- Front centre panel of a robotic mower's body, carrying its charging contacts.
- Datum: z from the lawn, y from the rear axle (nose negative), x from the centre line. Symmetric. Millimetres.
- Upper cover's screw lugs: (±52,-366), top at z 218. Bumper's: (±86,-464), top at z 145. All take 4.2 screws from below.
- Charging strips, 40 long and 18.8 wide, seat at (±38,-441,223.5), sloped 6°. Each has a tab pointing down, and a holder with two pins 26 apart.
- A radar, 44 × 30, at (0,-409,146), looks forward through a bonded window, up to 67 wide, z 126.5 to 162.5.
- A 6 × 3 magnet at (0,-385), underside at z 190.4, which is 4 above the chassis lid. Its collision sensor sits under the lid.
- Neighbouring panels need an even gap of 0.8.
- Load: 142 N push from ahead.
- Sun, rain, hose.
- 30,000 a year.

The panel is seen first and stands in the sun, so it is a 4 mm ASA moulding whose four screw bosses hang inside. No screw shows.

The charging strips must sit at the dock's height, so the panel has a firm seat for each. It is a sloped pocket with two 3.4 mm holes for the holder's pins and a slot for the strip's tab. The skin is 0.8 mm proud round these seats.

The radar opening flares outward by 25° on every side, so that, seen from the radar's middle, its outer edge stays behind its inner one. The inner edge is about 80 mm ahead of the radar and leaves a free view of only some 10° up, 13° down and 21° to each side. A wider beam also meets the ASA, so the radar's range and false echoes must be tested behind the panel. At the panel's inner face the opening is smaller than the window by about 1 mm at the bottom and 3 mm at the top, which is the bond's land. The narrow lower edge must be tested for leaks. A slide in the mould forms it, because it faces forward while the panel draws upward.

The magnet sits in a tube of 9 mm outside diameter that hangs from the skin, with a 6.1 mm pocket for glue. The two bosses near the chin pass a frontal push on to the bumper.

The part in build123d (millimetres):

```python
"""Nose panel."""

import math
from functools import cache
from itertools import accumulate
from build123d import *

SUB = Mode.SUBTRACT
SIDES = (-1, 1)
FRONT_VIEW = Plane.XZ  # u is x, v is z, extruded toward the nose
PILOT = 3.3
BOSS = 8.5
SMALL_PILOT = 2.3
SMALL_BOSS = 6
BOND = 0.05  # glue line
SPLIT_Z = 182
SHELL = 4.4
DECK_Z = SPLIT_Z + SHELL
NOSE_HALL_Y = -385
WALL = 4
GAP = 0.8
SKY = 340
NOSE = (
    (1.0, ((0, -499, 112), (0, -493, 162, 5), (0, -488, 170, 5), (0, -486, 189, 4), (0, -479, 196, 4), (0, -470, 226, 10), (0, -420, 233, 20), (0, -372, 237, 20), (0, -332, 246))),
    (1.0, ((8, -499, 112), (8, -493, 162, 5), (8, -488, 170, 5), (8, -486, 189, 4), (8, -479, 196, 4), (9, -470, 226, 10), (9, -420, 233, 20), (8, -372, 237, 20), (7, -332, 246))),
    (1.0, ((16, -498.5, 112), (16, -492.5, 162, 5), (16, -487.5, 170, 5), (16, -485.5, 189, 4), (16, -478.5, 196, 4), (18, -469.5, 226, 10), (18, -420, 233, 20), (16, -372, 237, 20), (14, -332, 246))),
    (0.6, ((24, -498, 112), (24, -492, 162, 5), (24, -487, 170, 5), (24, -485, 189, 4), (24, -478, 196, 4), (26, -469, 226, 10), (26, -420, 233, 20), (24, -372, 237, 20), (22, -332, 246))),
    (0.6, ((34, -497, 112), (34, -491, 162, 5), (33, -487, 170, 5), (31, -484, 189, 4), (31, -483, 196, 4), (33, -476, 226, 10), (34, -420, 233, 20), (34, -372, 237, 20), (33, -332, 246))),
    (0.9, ((50, -496, 112), (49, -489, 162, 5), (48, -485, 170, 5), (46, -482, 189, 4), (46, -481, 196, 4), (44, -475, 225, 10), (47, -420, 232, 20), (47, -372, 236, 20), (46, -332, 246))),
    (0.8, ((60, -495, 112), (59, -487, 162, 5), (58, -482, 171, 5), (57, -474, 180, 4), (57, -469, 185, 4), (57, -457, 196, 10), (58, -420, 217, 20), (57, -372, 235, 20), (56, -332, 246))),
    (1.0, ((80, -491, 112), (80, -483, 162, 5), (80, -478, 170, 5), (80, -471, 178, 4), (80, -465, 184, 4), (80, -453, 195, 10), (80, -418, 215, 20), (80, -372, 232, 20), (80, -332, 243))),
    (0.3, ((122, -480, 112), (122, -472, 162, 5), (122, -467, 170, 5), (122, -460, 177, 4), (122, -454, 183, 4), (122, -443, 192, 10), (122, -412, 209, 20), (122, -370, 225, 20), (122, -332, 234))),
)
NOSE_SEAM = [(-30, -342), (63, -347, 12), (83, -405, 400), (94, -452, 99), (101, -476), (101, -530), (-30, -530)]
CONTACT_PAD = [(44, -413), (65, -411, 2), (59, -474, 4), (44, -470)]
BUMPER_Z = 145
CHIN = [(-20, 124), (52, 124, 8), (91, BUMPER_Z + GAP, 8), (130, BUMPER_Z + GAP), (130, SKY), (-20, SKY)]
RADAR_WINDOW = [(-20, 128), (28, 128, 5), (33, 161, 5), (-20, 161)]
NOSE_MOUNT = (52, -366, 218, (74, -366))
CHIN_MOUNT = (86, -464, BUMPER_Z, (91, -480))
CONTACT_AT = (38, -441, 223.5)
CONTACT_SLOPE = 6
CONTACT_LENGTH = 40
CONTACT_PINS = 13
MAGNET_D, MAGNET, MAGNET_GAP = 6, 3, 4


def rect(width, length, radius=None, x=0, y=0):
    return [(x + u * width / 2, y + v * length / 2, *([radius] if radius else [])) for u, v in ((-1, -1), (1, -1), (1, 1), (-1, 1))]


def grown(corners, by):
    """An outline moved outward."""
    points = [Vector(c[0], c[1]) for c in corners]
    turn = math.copysign(1, sum(a.cross(b).Z for a, b in zip(points, points[1:] + points[:1])))
    moved = []
    for k, corner in enumerate(corners):
        a, b = (points[k] - points[k - 1]).normalized(), (points[(k + 1) % len(points)] - points[k]).normalized()
        p = points[k] + Vector(a.Y + b.Y, -a.X - b.X) * (turn * by / (1 + a.dot(b)))
        moved.append((p.X, p.Y, *(max(r + by * math.copysign(1, turn * a.cross(b).Z), 0.3) for r in corner[2:])))
    return moved


def outline(corners):
    """A closed wire of lines and tangent arcs."""
    points, bends = [Vector(c[0], c[1]) for c in corners], []
    for k, (p, corner) in enumerate(zip(points, corners)):
        a, b = points[k - 1] - p, points[(k + 1) % len(points)] - p
        half = math.radians(a.get_angle(b)) / 2
        if len(corner) < 3:
            bends.append([p])
            continue
        reach = min(corner[2] / math.tan(half), 0.48 * a.length, 0.48 * b.length)
        a, b, radius = a.normalized(), b.normalized(), reach * math.tan(half)
        bends.append([p + a * reach, p + (a + b).normalized() * (radius / math.sin(half) - radius), p + b * reach])
    return Wire([edge for k, bend in enumerate(bends) for edge in (Edge.make_line(bends[k - 1][-1], bend[0]), *([Edge.make_three_point_arc(*bend)] if bend[1:] else []))])


class Prism(BasePartObject):
    """An outline extruded from z0 to z1, narrowing on the way by the draft angle."""

    def __init__(self, corners, z0, z1, draft=0, on=Plane.XY, mode=Mode.ADD):
        foot = on.offset(z0) * outline(corners)
        if draft:
            solid = Solid.make_loft([foot, on.offset(z1) * outline(grown(corners, -abs(z1 - z0) * math.tan(math.radians(draft))))], ruled=True)
        else:
            solid = Solid.extrude(Face(foot), on.z_dir * (z1 - z0))
        super().__init__(solid, mode=mode)


class Peg(BasePartObject):
    """A round of diameter d at z0 that runs to z1, narrowing on the way by the draft angle."""

    def __init__(self, d, z0, z1, draft=0, on=Plane.XY, mode=Mode.ADD):
        foot, height = Plane(on.offset(z0).origin, on.x_dir, on.z_dir * math.copysign(1, z1 - z0)), abs(z1 - z0)
        solid = Solid.make_cone(d / 2, d / 2 - height * math.tan(math.radians(draft)), height, foot) if draft else Solid.make_cylinder(d / 2, height, foot)
        super().__init__(solid, mode=mode)


def screw_boss(tip, root, floor, small=False):
    """A drafted boss with its pilot hole, from the tip down to the floor."""
    Peg(SMALL_BOSS if small else BOSS, tip, root, -0.7)
    Peg(SMALL_PILOT if small else PILOT, tip, floor, 0.55, mode=SUB)


def faired(points, run, blends, spots):
    """Points at the spots along a polyline whose corners are eased over the blend lengths."""
    ways = [[(q - p) / (t - s) for p, q in zip(a, b)] for a, b, s, t in zip(points, points[1:], run, run[1:])]
    faired_points = []
    for s in spots:
        ramps = [(k, max(s - run[k], 0) + blends[k] * max(1 - abs(s - run[k]) / blends[k], 0) ** 3 / 6) for k in range(1, len(ways))]
        faired_points.append([points[0][i] + ways[0][i] * (s - run[0]) + sum((ways[k][i] - ways[k - 1][i]) * ramp for k, ramp in ramps) for i in range(3)])
    return faired_points


def rib(row):
    points, blends = [p[:3] for p in row], [p[3] if p[3:] else 99 for p in row]
    run = [0, *accumulate(math.dist(a, b) for a, b in zip(points, points[1:]))]
    spots = [s for a, b, p, q in zip(run, run[1:], blends, blends[1:]) for s in (a, a + min(0.8 * p, (b - a) / 4), (a + b) / 2, b - min(0.8 * q, (b - a) / 4))]
    return faired(points, run, blends, [*spots, run[-1]])


@cache
def net(ribs):
    """Poles of the surface and their inward normals, four sections to a rib. It meets the planes of its first and last rib squarely."""
    def beyond(row, end):
        axis = 0 if len({p[0] for p in end}) == 1 else 1
        return [[2 * end[0][i] - v if i == axis else v for i, v in enumerate(p)] for p in row]

    first, last, rows = ribs[0][1], ribs[-1][1], [rib(row) for _, row in ribs]
    lines = zip(beyond(rows[1], first), *rows, beyond(rows[-2], last))
    spots = [k / 4 for k in range(4 * len(ribs) - 3)]
    rows = list(zip(*(faired(line, range(-1, len(ribs) + 1), [1, *(blend for blend, _ in ribs), 1], spots) for line in lines)))
    rows = [[Vector(*p) for p in row] for row in (beyond(rows[1], first), *rows, beyond(rows[-2], last))]
    sections = []
    for before, row, after in zip(rows, rows[1:], rows[2:]):
        steps = [(b - a).normalized() for a, b in zip(row, row[1:])]
        sections.append([(p, (up + on).cross(b - a).normalized()) for a, p, b, up, on in zip(before, row, after, steps[:1] + steps, steps + steps[-1:])])
    return sections


def curve(poles):
    return Edge.make_bspline(poles, [0, 0, 0, *range(len(poles) - 2), *[len(poles) - 3] * 3], 3)


@cache
def wall(ribs, outer=0, inner=WALL):
    """The shell between two depths under a surface."""
    sections = []
    for row in net(ribs):
        a, b = ([p + normal * depth for p, normal in row] for depth in (outer, inner))
        sections.append(Wire([curve(a), Edge.make_line(a[-1], b[-1]), curve(b[::-1]), Edge.make_line(b[0], a[0])]))
    return Solid.make_loft(sections)


@cache
def room(ribs, depth=WALL / 2):
    """All that lies under the middle of that shell; it trims the bosses, the magnet's tube and the contact seats."""
    sections = []
    for row in net(ribs):
        a = [p + normal * depth for p, normal in row]
        corners = [a[-1], Vector(a[-1].X, a[-1].Y, 0), Vector(a[0].X, a[0].Y, 0), a[0]]
        sections.append(Wire([curve(a), *(Edge.make_line(p, q) for p, q in zip(corners, corners[1:]))]))
    return Solid.make_loft(sections)


def hanging_bosses(places, small=False):
    for x, y, z, *_ in places:
        with Locations((x, y)):
            screw_boss(z, z + 64, z + (24 if small else 35), small)


def magnet_peg(x, y, z):
    """The tube that holds a collision magnet over its sensor."""
    with Locations((x, y)):
        Peg(MAGNET_D + 3, z, z + 55, -0.7)
        Peg(MAGNET_D + 2 * BOND, z, z + MAGNET, mode=SUB)
        Peg(MAGNET_D - 1, z, z + 55, 0.5, mode=SUB)


CONTACT_SEAT = Pos(CONTACT_AT) * Rot(CONTACT_SLOPE, 0, 0)


def radar_opening():
    return Prism(grown(RADAR_WINDOW, -3), 486, 506, -25, on=FRONT_VIEW, mode=Mode.PRIVATE)


def contact_pocket():
    return CONTACT_SEAT * Prism(rect(30, CONTACT_LENGTH + 9, x=15), 0, 30, -CONTACT_SLOPE - 1, mode=Mode.PRIVATE)


@cache
def nose_half():
    with BuildPart() as pad:
        add(wall(NOSE, -0.8, 1))
        Prism(CONTACT_PAD, 150, SKY, mode=Mode.INTERSECT)
    with BuildPart() as fittings:
        hanging_bosses([NOSE_MOUNT, CHIN_MOUNT])
        magnet_peg(0, NOSE_HALL_Y, DECK_Z + MAGNET_GAP)
        with Locations(CONTACT_SEAT):
            Prism(rect(21, CONTACT_LENGTH + 12, 2, x=8.5, y=0.5), -3.5, 20, -CONTACT_SLOPE - 1)
        add(room(NOSE), mode=Mode.INTERSECT)
    with BuildPart() as half:
        add(wall(NOSE))
        Prism(NOSE_SEAM, 100, SKY, mode=Mode.INTERSECT)
        Prism(CHIN, 300, 540, on=FRONT_VIEW, mode=Mode.INTERSECT)
        add(radar_opening(), mode=SUB)
        add(pad.part)
        add(fittings.part)
        add(contact_pocket(), mode=SUB)
        with Locations(*((CONTACT_AT[0] + 3.5, CONTACT_AT[1] + side * CONTACT_PINS) for side in SIDES)):
            Peg(3.4, CONTACT_AT[2] - 9, SKY, mode=SUB)
        Prism(rect(2.4, 10.5, x=CONTACT_AT[0] + 1.5, y=CONTACT_AT[1]), CONTACT_AT[2] - 9, SKY, mode=SUB)
    return half.part


half = nose_half()

faces = [f for f in half.faces() if not (f.geom_type == GeomType.PLANE and abs(f.center().X) < 0.001 and abs(f.normal_at().X) > 0.999)]

result = Solid(Shell(faces + [f.mirror(Plane.YZ) for f in faces]))
```
